A camera tilts between two uprights on top of a robot. Design the upright without the motor.
- Datum: the side face of the fork's base, at its bottom edge and mid-depth.
- Base: the face is 38 mm deep and 36 mm high, with four M3 threads 9 mm deep, 14 mm to each side, at heights 6 and 31 mm.
- Tilt axis: square to that face, at height 83 mm.
- Pivot: a 6 mm journal reaches 7 mm past the plane of the face and runs in a 6 × 13 × 5 mm ball bearing.
- The camera's side stays 11 mm inside that plane.
- Load: half of a 0.5 kg camera, tilting through 150°.
- Outdoors, hosed down.
- 30 needed a year.

The load is only about 2.5 N, so the bearing and the journal set the thickness. At 9 mm the plate holds the 5 mm bearing in a 13 mm seat cut from the inner face, with 4 mm left behind it. A 10 mm bore goes 2.5 mm further in and clears the bearing's inner ring and the journal, which ends 0.5 mm short of the bore's floor. The outer ring rests on the remaining step. The bore is blind, because a hole right through would leave the bearing open to the hose from outside. Its floor is 1.5 mm thick; an 8 mm plate would leave only 0.5 mm. The inner side stays open for the journal, so the bearing is ordered with a rubber seal on each side.

The outline starts as wide as the base, 38 mm, and runs up to a 19 mm radius round the tilt axis. That keeps both edges in line with the base and leaves 12.5 mm of metal round the bearing.

Four countersunk M3 holes fit the base's threads, and the heads lie flush. The outer edge has a 0.8 mm chamfer.

It is a flat shape with one accurate seat, so it is milled from 6061-T6 plate.

The model, in CadQuery:

```python
"""Idle arm, lying on its inner face: x runs along the base's depth, y up from its bottom edge, z outward from its side face."""

import cadquery as cq

CLEARANCE = {3: 3.4, 4: 4.5, 5: 5.5, 6: 6.6, 8: 9}
LEAD_IN = 0.5
TILT_BELT_CENTRES = 62  # GT2 164

FORK_DEPTH = 19
FORK_ARM = 9
PIVOT_BORE = 7.5  # from the inner face; the journal reaches 7
TILT_MOTOR_Z = 21
TILT_Z = TILT_MOTOR_Z + TILT_BELT_CENTRES
FORK_SCREWS = [(-14, 6), (-14, 31), (14, 6), (14, 31)]

arm = (
    cq.Workplane("XY")
    .moveTo(-FORK_DEPTH, 0)
    .lineTo(FORK_DEPTH, 0)
    .lineTo(FORK_DEPTH, TILT_Z)
    .threePointArc((0, TILT_Z + FORK_DEPTH), (-FORK_DEPTH, TILT_Z))
    .close()
    .extrude(FORK_ARM)
    .faces(">Z")
    .edges()
    .chamfer(0.8)
)

# A bore that fits, with its lead-in.
pivot = cq.Workplane("XY", origin=(0, TILT_Z, 0))
seat = pivot.circle(13 / 2).extrude(5)
arm = arm.cut(seat)
arm = arm.faces("<Z").edges("%CIRCLE").edges(cq.selectors.RadiusNthSelector(0)).chamfer(LEAD_IN)
arm = arm.cut(pivot.circle(10 / 2).extrude(PIVOT_BORE))  # blind, to keep the hose off the bearing

arm = (
    arm.copyWorkplane(cq.Workplane("XY", origin=(0, 0, FORK_ARM)))
    .pushPoints(FORK_SCREWS)
    .cskHole(CLEARANCE[3], 2.24 * 3, 90)
)

result = arm
```
